- Job: the main member of a stacker truck's support arm. It carries a load-wheel bogie out under a fork.
- Datum: the bogie's pin, 50 mm above the floor. Distances run back toward the truck.
- Side plates: two, 15 mm thick and 100 mm apart, stand 28 to 78 mm above the floor. They hold the pin and run back to 844.
- Truck frame: a foot plate lies on top from 702 to 844, a wall crosses at 844, and a second wall's front face is at 1,150.
- Bogie: its square tail reaches 105.5 back and is 44 mm high, centred on the pin. The arm must stop it after about 5 degrees of rocking either way.
- Fork: when lowered, its underside is 82 mm above the floor.
- Load: 7.6 kN upward at the pin.
- Dry indoor floors; 300 a year.

The pin's 7.6 kN acts 702 mm ahead of the foot plate, so the arm has to carry 5.3 kN m in very little height. The side plates set that height at 50 mm, and their gap sets the width at 100. I fill the space with solid S355 flat bar. Bar and side plates together have 130 x 50² / 6 = 54,200 mm³, which gives 98 MPa at the foot plate's front edge. Behind 844 the side plates have ended and the bar is alone, with 41,700 mm³. If the foot plate takes off none of the moment, 6.4 kN m arrive there and give 154 MPa, the arm's highest stress, but still under half of the steel's yield point. A box section would save weight but lose strength just where no height can be added.

The bar is sawn 1,043 mm long. It starts 107 mm behind the pin, so its square end meets the bogie's tail after 4.9 degrees, up or down, and no separate stop is needed. Its other end butts on the second wall at 1,150. It needs no holes, because everything is welded to it. Only the edges of the sawn ends are broken, by 0.5 mm, for hands and paint.

All four long edges have a 5 mm bevel at 45 degrees for the seams to the side plates. Square edges would lie flush with the plates' and leave no groove for a weld, and without the bar the plates would stand at 427 MPa, beyond their yield point. Ahead of the foot plate the seams have to give the bar its 77% of the moment, 4.1 kN m. With 45 mm between the upper and lower ones that is 4.1 kN m / (2 x 45 mm) = 46 kN along each, or an average of 15 MPa over 595 x 5 mm. The bevels run from the front end back to 834, where the plates' lower back corners begin to round. They are filled with weld and ground flush before the foot plate goes on.

The model, in build123d:

```python
"""Support arm. The origin is the middle of its front end, 107 mm behind the bogie's pin and 3 mm above it; y runs back toward the truck.
ARM_END, ARM_BEVEL_END and BULK_Y count from a line across the truck, 672 mm behind the pin."""

from build123d import *

EDGE_BREAK = 0.5  # cut edges that a hand meets are ground off at 45 degrees before they are coated
BULK_Y = 478
ARM_W = 100
ARM_LOW = 28
ARM_TOP = 78
ARM_END = -565
ARM_BEVEL, ARM_BEVEL_END = 5, 162  # grooves for the seams to the side plates, as far as the plates' lower back corners are square


def cut_edges(blank, thickness):
    """Where the cut meets the two faces of a plate: each edge with the faces that meet there. A bar has the thickness 0."""
    meeting = {}
    for face in blank.faces():
        for edge in face.edges():
            meeting.setdefault(edge, []).append(face)
    square = lambda edge, faces: abs(faces[0].normal_at(edge @ 0.5).dot(faces[-1].normal_at(edge @ 0.5))) < 0.01
    through = lambda edge, faces: abs(edge.length - thickness) < 0.001 and all(2 * face.area < thickness * face.outer_wire().length for face in faces)
    return {edge: faces for edge, faces in meeting.items() if square(edge, faces) and not through(edge, faces)}


def break_edges(blank, thickness, edge, left_square=lambda low, top: False, round_holes=False):
    """A chamfer on the cut edges, or none on the blank as it leaves laser or saw. left_square is asked with the two corners of each edge's box."""
    if edge:
        chamfer([e for e in cut_edges(blank, thickness) if (round_holes or not e.is_closed) and not left_square(e.bounding_box().min, e.bounding_box().max)], edge)


edge = EDGE_BREAK

with BuildPart() as arm:
    with BuildSketch(Plane.XZ):
        Rectangle(ARM_W, ARM_TOP - ARM_LOW)
    extrude(amount=ARM_END - BULK_Y)
    break_edges(arm.part, 0, edge, lambda low, top: top.Y - low.Y > 1)  # the sawn ends
    with BuildSketch(Plane.XZ):
        with GridLocations(ARM_W, ARM_TOP - ARM_LOW, 2, 2):
            Rectangle(ARM_BEVEL * 2 ** 0.5, ARM_BEVEL * 2 ** 0.5, rotation=45)
    extrude(amount=ARM_END - ARM_BEVEL_END, mode=Mode.SUBTRACT)  # filled with weld and ground flush

result = arm.part
```
